We need a post that carries a push rod's ball joint behind the ankle of a walking robot, so that the rod can tilt the foot. Take the foot plate's flat top as datum: the ball's middle is 75 mm above it. The ball has a 6 mm bore across the foot and is 9 mm wide. The rod's eye round it has a radius of 11 mm, is 7 mm thick and tilts 20° either way. The rod pulls or pushes with up to 825 N, in any direction from upright to nearly level along the foot. The post stands inboard of the rod, where an opening in the foot's cover leaves 28 mm along the foot, centred on the ball, and the space from 3.5 to 17 mm inboard of the ball's middle. It is fixed from below, through the 8 mm foot plate. Yearly need: 200.

A level pull of 825 N at 75 mm bends the post with 62 N m, so it is widest at the foot: 26 mm there, tapering to a 7 mm radius at the ball. Cut from 8 mm thick 7075, the base has a modulus of 776 mm³ less its two screw holes, and sees 80 MPa. An upright pull with 20° of tilt bends it the thin way with 30 N m, which makes 111 MPa.

The rod's tilt sets the distance from the ball. At 20° the eye's edge, taken as sharp, reaches 11 × sin 20° + 3.5 × cos 20° = 7.1 mm inboard of the ball's middle. A boss 3 mm long and 8.8 mm across holds the plate's face at 7.5 mm. Without the boss the eye would strike the plate.

The 6 mm hole through boss and plate takes the joint's M6 screw over 11 mm of thread. Two M4 threads, 9 mm deep and 16 mm apart, take the screws from below. They are the weakest link: they stand in the middle of the 8 mm, only 4 mm from the edge that the post tips over. The tilted pull's 30 N m puts 30 000 / 4 / 2 = 3.8 kN on each, and its lift 0.4 kN more, 4.2 kN in all. A screw of class 8.8 clamps with hardly more than that, and the post would work loose. The screws must be of class 12.9, tightened to 4.5 N m, which clamps with about 6.5 kN each. All of it is milled from plate on two faces, with the foot tapped in a jig, and then anodised.

The model, in build123d:

```python
"""Heel post."""

import math
from collections import namedtuple
from build123d import *

Thread = namedtuple("Thread", "pitch clearance head key counterbore")
THREAD = {2: Thread(0.4, 2.4, 3.8, 1.5, 4.5), 3: Thread(0.5, 3.4, 5.5, 2.5, 6), 4: Thread(0.7, 4.5, 7, 3, 7.5),
          5: Thread(0.8, 5.5, 8.5, 4, 9), 6: Thread(1, 6.6, 10, 5, 11), 10: Thread(1.5, 11, 16, 8, 18)}  # ISO 262, ISO 273 medium, ISO 4762
Ball = namedtuple("Ball", "name bore dia width race race_width boss spacer washer eye")
ANKLE_JOINT = Ball("Joint", 6, 13, 9, 16, 5, 8.8, 5, 18, 11)  # ISO 12240-1 series G: GE6 FW
HEEL_BALL = (-48, 41)  # from the ankle
POST_THICK, POST_BOSS, POST_BASE, POST_SCREWS = 8, 3, 13, (-8, 8)
ANKLE_HEIGHT, SOLE, FOOT_PLATE = 46, 4, 8


def frame(origin=(0, 0, 0), z=(0, 0, 1), x=(1, 0, 0)):
    return Plane(origin, x, z).location


def polar(radius, angle, about=(0, 0)):
    return about[0] + radius * math.cos(math.radians(angle)), about[1] + radius * math.sin(math.radians(angle))


SIDE = Plane((0, 0, 0), x_dir=(1, 0, 0), z_dir=(0, -1, 0))  # sketches in x and z
FRONT = Plane((0, 0, 0), x_dir=(0, 1, 0), z_dir=(1, 0, 0))  # sketches in y and z


def facing(axis, *points):
    """Places that look along "+x", "-y" and so on."""
    way = [(1 if axis[0] == "+" else -1) * (axis[1] == k) for k in "xyz"]
    return [frame(p, way, (0, 0, 1) if axis[1] == "x" else (1, 0, 0)) for p in points]


def belt(*wheels):
    """The outline of a belt laid anticlockwise round wheels (x, y, radius). A negative radius is a hollow, 0 a corner."""
    runs = []
    for (x0, y0, r0), (x1, y1, r1) in zip(wheels, wheels[1:] + wheels[:1]):
        out = math.degrees(math.atan2(y1 - y0, x1 - x0) - math.acos((r0 - r1) / math.hypot(x1 - x0, y1 - y0)))
        runs.append((polar(r0, out, (x0, y0)), polar(r1, out, (x1, y1)), out))
    edges = []
    for (x, y, r), (_, arrive, a), (leave, end, b) in zip(wheels, runs[-1:] + runs, runs):
        if math.dist(arrive, leave) > 1e-6:
            half = (b - a) % 360 / 2 if r > 0 else -((a - b) % 360) / 2
            edges.append(Edge.make_three_point_arc(arrive, polar(r, a + half, (x, y)), leave))
        edges.append(Edge.make_line(leave, end))
    return Face(Wire(edges))


def pad(sketch, start, end, plane=Plane.XY, mode=Mode.ADD):
    """Extrudes a sketch from start to end: along z on Plane.XY, along y on SIDE, along x on FRONT."""
    way = Vector(0, 1, 0) if plane is SIDE else plane.z_dir
    extrude(Pos(way * start) * plane.location * sketch, end - start, dir=way, mode=mode)


def half_section(*corners):
    """The section of a round piece through (r, z), or (r, z, chamfer)."""
    points = []
    for before, corner, after in zip(corners[-1:] + corners, corners, corners[1:] + corners[:1]):
        p = Vector(corner[:2])
        points += [p + (Vector(q[:2]) - p).normalized() * corner[2] for q in (before, after)] if len(corner) > 2 else [p]
    return Face(Wire.make_polygon([(p.X, 0, p.Y) for p in points]))


def drill(places, diameter, depth, mode=Mode.SUBTRACT):
    """From each place down its z axis."""
    with Locations(*places):
        Cylinder(diameter / 2, depth, align=(Align.CENTER, Align.CENTER, Align.MAX), mode=mode)


def boss(places, diameter, length):
    drill(places, diameter, length, Mode.ADD)


def tap(places, size, depth):
    """A blind thread; the tap drill goes three pitches deeper."""
    core, floor = (size - THREAD[size].pitch) / 2, depth + 3 * THREAD[size].pitch
    tool = Solid.revolve(half_section((0, 0.5), (size / 2, 0.5), (size / 2, -depth), (core, -depth), (core, -floor), (0, -floor - 0.6 * core)), 360, Axis.Z)
    with Locations(*places):
        add(tool, mode=Mode.SUBTRACT)


def below(seats, depth):
    return [seat * Pos(0, 0, -depth) for seat in seats]


POST_BALL = facing("+x", (0, 0, 0))[0]


def ball_post(joint, height, thick, foot):
    """Stands on z = -height; the ball's middle is the origin, and its screw comes from +x."""
    face, top = -joint.width / 2 - POST_BOSS, below([POST_BALL], joint.width / 2)
    pad(belt((0, 0, joint.bore / 2 + 4), (-POST_BASE, foot - height, 0), (-POST_BASE, -height, 0), (POST_BASE, -height, 0), (POST_BASE, foot - height, 0)), face - thick, face, FRONT)
    boss(top, joint.boss, POST_BOSS)
    drill(top, joint.bore, POST_BOSS + thick)


def post_holes(joint, height, rows):
    return facing("-z", *((-joint.width / 2 - POST_BOSS - row, y, -height) for row in rows for y in POST_SCREWS))


ANKLE_SEAT = ANKLE_HEIGHT - SOLE - FOOT_PLATE
HEEL_POST_HEIGHT = HEEL_BALL[1] + ANKLE_SEAT
HEEL_POST_HOLES = post_holes(ANKLE_JOINT, HEEL_POST_HEIGHT, (POST_THICK / 2,))

with BuildPart() as post:
    ball_post(ANKLE_JOINT, HEEL_POST_HEIGHT, POST_THICK, 10)
    tap(HEEL_POST_HOLES, 4, 9)

result = post.part
```
